- Carries rotor, brake hub and encoder of a servo motor, and drives the customer's coupling.
- Stations in mm behind the mounting face:
  - output end: 8 h6, plain, ending at -25, in open air
  - front bearing 8 × 19 × 6 at 1.3 to 7.3, held by a retaining ring
  - rotor core, 9 mm bore, at 11 to 50, pressed on
  - brake hub, 8 mm bore, at 64 to 72.5, with an M2.5 set screw at 66.5
  - brake magnet with an 8.6 mm hole at 76 to 95
  - rear bearing 6 × 15 × 5 at 96.5 to 101.5, slid on by hand
  - encoder hub, 6 mm bore, to 117, then washer and M4 nut ending at 121
- Loads: 76 N sideways at -20; 39 N axially; 0.98 N m peak; 0.45 N m at the brake hub; 4500 rpm.
- 12,000 a year.

Every part but the front bearing must reach its seat without scraping over another, so the shaft steps down both ways from a 10.5 mm collar between front bearing and rotor core. The front bearing passes the output end, which is 8 mm like its seat: between h6 and a normal bearing bore it runs from 9 µm loose to 8 µm tight there, so it is pressed on by its inner ring. Behind the core it goes 8.8, 7.97, 7.7 and 5.99 mm, then M4. The last seats are slightly under size because hub and rear bearing go on by hand.

The core is pressed on two lands of 8 mm with a waist between, which shortens the press. The thread starts at 116, 1 mm inside the encoder hub, so the nut clamps hub and bearing, not the shaft's own step.

Side load bends the 7.6 mm grinding relief under the front bearing's rear edge most: 1,808 N mm / 43.1 mm³ = 42 MPa. Stainless 420 carries that easily when hardened, and the bare output end needs no coating over its h6 fit. It is turned, its set-screw flat milled, then hardened and ground between centres.

The model, in FreeCAD:

```python
"""Shaft."""

import math
import FreeCAD as App
import Part
from FreeCAD import Vector

FRONT_L = 12
STACK_L = 38
STACK_AT = FRONT_L
REAR_AT = STACK_AT + STACK_L
LEAD_IN = 0.3
SHAFT_D, SHAFT_OUT = 8, 25
FRONT_BEARING, REAR_BEARING = (8, 19, 6, 11.5, 12), (6, 15, 5, 8.9, 9.4)
FRONT_BEARING_AT, REAR_BEARING_AT = 1.3, 96.5
FRONT_SHOULDER_AT = FRONT_BEARING_AT + FRONT_BEARING[2]
CLIP_GROOVE_D = 7.6
CLIP_GROOVE_W = 0.9
CORE_BORE = 9
CORE_LIP_T = 1
CORE_PRESS = 0.02
CORE_AT = STACK_AT - CORE_LIP_T
CORE_LAND, WAIST_RAMP = 8, 1  # the core is pressed on two lands, with a waist between
COLLAR_D, NECK_D, BRAKE_SEAT_D, TAIL_D, HUB_SEAT_D = 10.5, 8.8, 7.97, 7.7, 5.99  # rear bearing and encoder hub slide on by hand
RELIEF_W, RELIEF_DEPTH, TIP_CHAMFER = 1, 0.2, 0.5
THREAD_D = 4
THREAD_AT = 116
THREAD_RELIEF_D = 3
THREAD_RELIEF_W = 1.4
SHAFT_END = 122
CENTRE_D, FLAT_DEPTH, FLAT_L = 1.6, 0.5, 4
SQUARE_L = 8.5
SQUARE_AT = 64
SET_SCREW_AT = 66.5


def lean(height, angle):
    return height * math.tan(math.radians(angle))


def turned(points):
    """A turned shape from the (radius, z) corners of its half section."""
    corners = [Vector(r, 0, z) for r, z in points]
    face = Part.Face(Part.makePolygon(corners + corners[:1]))
    return face.revolve(Vector(0, 0, 0), Vector(0, 0, 1), 360)


def ring(bore, d, start, end):
    return turned([(bore / 2, start), (d / 2, start), (d / 2, end), (bore / 2, end)])


def circles(shape, d, z):
    """A turned shape's round edges of that diameter at that height."""
    return [edge for edge in shape.Edges if isinstance(edge.Curve, Part.Circle)
            and abs(edge.Curve.Radius - d / 2) < 0.001 and abs(edge.Curve.Center.z - z) < 0.001]


def shaft_steps():
    """Diameter, start and end of each step, from the output end."""
    return [(SHAFT_D, -SHAFT_OUT, FRONT_SHOULDER_AT), (COLLAR_D, FRONT_SHOULDER_AT, CORE_AT), (CORE_BORE + CORE_PRESS, CORE_AT, REAR_AT),
            (NECK_D, REAR_AT, SQUARE_AT), (BRAKE_SEAT_D, SQUARE_AT, SQUARE_AT + SQUARE_L), (TAIL_D, SQUARE_AT + SQUARE_L, REAR_BEARING_AT),
            (HUB_SEAT_D, REAR_BEARING_AT, THREAD_AT), (THREAD_D, THREAD_AT, SHAFT_END)]


def shaft_grooves():
    """Diameter, start and width of the clip's groove, the grinding reliefs and the thread's relief."""
    return [(CLIP_GROOVE_D, FRONT_BEARING_AT - CLIP_GROOVE_W, CLIP_GROOVE_W), (SHAFT_D - 2 * RELIEF_DEPTH, FRONT_SHOULDER_AT - RELIEF_W, RELIEF_W),
            (CORE_BORE - 2 * RELIEF_DEPTH, CORE_AT, RELIEF_W), (SHAFT_D - 2 * RELIEF_DEPTH, SQUARE_AT, RELIEF_W),
            (REAR_BEARING[0] - 2 * RELIEF_DEPTH, REAR_BEARING_AT, RELIEF_W), (THREAD_RELIEF_D, THREAD_AT, THREAD_RELIEF_W)]


def shaft_waist():
    """Diameter and station of the corners of the waist under the rotor core."""
    land, start, end = CORE_BORE + CORE_PRESS, STACK_AT + CORE_LAND, REAR_AT - CORE_LAND
    return [(land, start), (NECK_D, start + WAIST_RAMP), (NECK_D, end - WAIST_RAMP), (land, end)]


side = [point for d, start, end in shaft_steps() for point in ((d / 2, start), (d / 2, end))]
cone = lean(CENTRE_D / 2, 60)
shaft = turned([(0, cone - SHAFT_OUT), (CENTRE_D / 2, -SHAFT_OUT), *side, (CENTRE_D / 2, SHAFT_END), (0, SHAFT_END - cone)])
for d, station, size in ((SHAFT_D, -SHAFT_OUT, TIP_CHAMFER), (THREAD_D, SHAFT_END, TIP_CHAMFER), (HUB_SEAT_D, THREAD_AT, LEAD_IN)):
    shaft = shaft.makeChamfer(size, circles(shaft, d, station))
for d, start, width in shaft_grooves():
    shaft = shaft.cut(ring(d, 2 * COLLAR_D, start, start + width))
shaft = shaft.cut(turned([(d / 2, station) for d, station in shaft_waist()]))
# Flat for the brake hub's set screw
shaft = shaft.cut(Part.makeBox(SHAFT_D, SHAFT_D, FLAT_L, Vector(SHAFT_D / 2 - FLAT_DEPTH, -SHAFT_D / 2, SET_SCREW_AT - FLAT_L / 2)))

result = shaft.removeSplitter()
Part.show(result)
```
